- Two rails form the sides of a gauge controller's case, which passes through a 92.6 mm square cut-out. 400 a year.
- Datum: case axis; x outward, y up, mm.
- End plates: 151 apart, each held by M3 at x 43, y ±38.5.
- Circuit board: 88 wide, 1.6 thick, underside at y -35.7; slides in from behind.
- Top and bottom covers: 88 wide, 1 thick, outer faces at y ±44.65; slide in from behind.
- Clamp: a sheet channel that slides along the outside. Its splayed wings cross x 46 at y ±12.2, are widest (±14.6) at x 43.8 and end at x 43.1. It must not drop off sideways.
- Clamp screw: M3 from behind at x 43, y 0, loaded with at least 42 N.
- Inside, 38 behind the front end: M3 supports at y ±23 for brackets and a cable clip.
- The case sheds 9 W without a fan.
- Mains wiring runs inside the case. The earth stud is on the rear plate, and the rail is earthed through that plate's screws.

Board, covers and clamp all slide along the rail, so every feature that guides them can run its full length. That suits an extrusion: one section in 6063-T6, sawn to 151 mm, drilled, anodised and only then tapped. The oxide insulates, and the rail gets its earth through the rear screws, so their threads must be bare metal. The section is symmetrical about y 0, so the same rail, turned half a turn, serves the other side and one die is enough.

- **Outside:** at x 46, which leaves 0.3 mm a side in the cut-out.
- **Board slot:** 2.0 mm wide for the 1.6 mm board.
- **Cover grooves:** 1.3 mm wide for 1 mm sheet.
- **Clamp track:** its mouth is ±13.4 mm and widens to ±15 inside. The wings reach ±14.6, so they can't come out sideways.
- **Screw ports:** 2.5 mm bores, each open to one side through a slot, so the die needs no core for a closed hollow. They are tapped M3, 12 mm deep.

The supports press into 4.2 mm holes and end flush, to pass the cut-out.

The part in CadQuery (millimetres):

```python
"""Side rail."""

import cadquery as cq

CLINCH_HOLE = 4.2
SUB_T = 2
BODY = 92
RAIL_L = 151
CASE_COVER_T = 1
REAR_Z = SUB_T - RAIL_L
PORT_X, PORT_Y, PORT_CORE, PORT_TAP = 43, 38.5, 2.5, 12
RAIL_WALL, RAIL_IN, GROOVE_Y, SHELF_Y = 1.5, 40.3, 43.5, 35.7
BOARD_T = 1.6
RAIL_POST_Y = 23
BRACKET_AT = 36

out, inside = BODY / 2, BODY / 2 - RAIL_WALL
rib, lip = SHELF_Y - BOARD_T - 0.4, GROOVE_Y + CASE_COVER_T + 0.3
ports = [(PORT_X, y) for y in (-PORT_Y, 0, PORT_Y)]
half = [(RAIL_IN, 2.8), (41.3, 3.8), (41.3, 16.4), (inside, 16.4),  # behind the clamp's track
        (inside, rib - 1.5), (RAIL_IN, rib - 1.5), (RAIL_IN, rib), (inside, rib),  # the board's slot
        (inside, SHELF_Y), (RAIL_IN, SHELF_Y), (RAIL_IN, 41), (42, GROOVE_Y),  # corner boss
        (inside, GROOVE_Y), (inside, lip), (42, lip), (42, out), (out, out),  # the cover's groove
        (out, 13.4), (45.3, 13.4), (43.85, 15), (42.7, 15), (42.7, 2.8), (out, 2.8)]  # the clamp's dovetail

rail = (
    cq.Workplane("XY")
    .polyline(half + [(x, -y) for x, y in reversed(half)])
    .close()
    .extrude(RAIL_L)
    .edges("|Z")
    .fillet(0.4)
)
rail = (
    rail.copyWorkplane(cq.Workplane("XY"))
    .pushPoints(ports)
    .circle(PORT_CORE / 2)
    .cutBlind(RAIL_L)
    .pushPoints([(PORT_X - 2, -PORT_Y), (PORT_X + 2, 0), (PORT_X - 2, PORT_Y)])
    .rect(4, PORT_CORE / 2)
    .cutBlind(RAIL_L)
    .pushPoints(ports)
    .circle(3 / 2)
    .cutBlind(PORT_TAP)
)
rail = (
    rail.copyWorkplane(cq.Workplane("XY", origin=(0, 0, RAIL_L)))
    .pushPoints(ports[::2])
    .circle(3 / 2)
    .cutBlind(-PORT_TAP)
)
rail = (  # for flush standoffs
    rail.copyWorkplane(cq.Workplane("YZ", origin=(inside, 0, 0)))
    .pushPoints([(y, -REAR_Z - BRACKET_AT) for y in (-RAIL_POST_Y, RAIL_POST_Y)])
    .circle(CLINCH_HOLE / 2)
    .cutBlind(RAIL_WALL)
)

result = rail
```
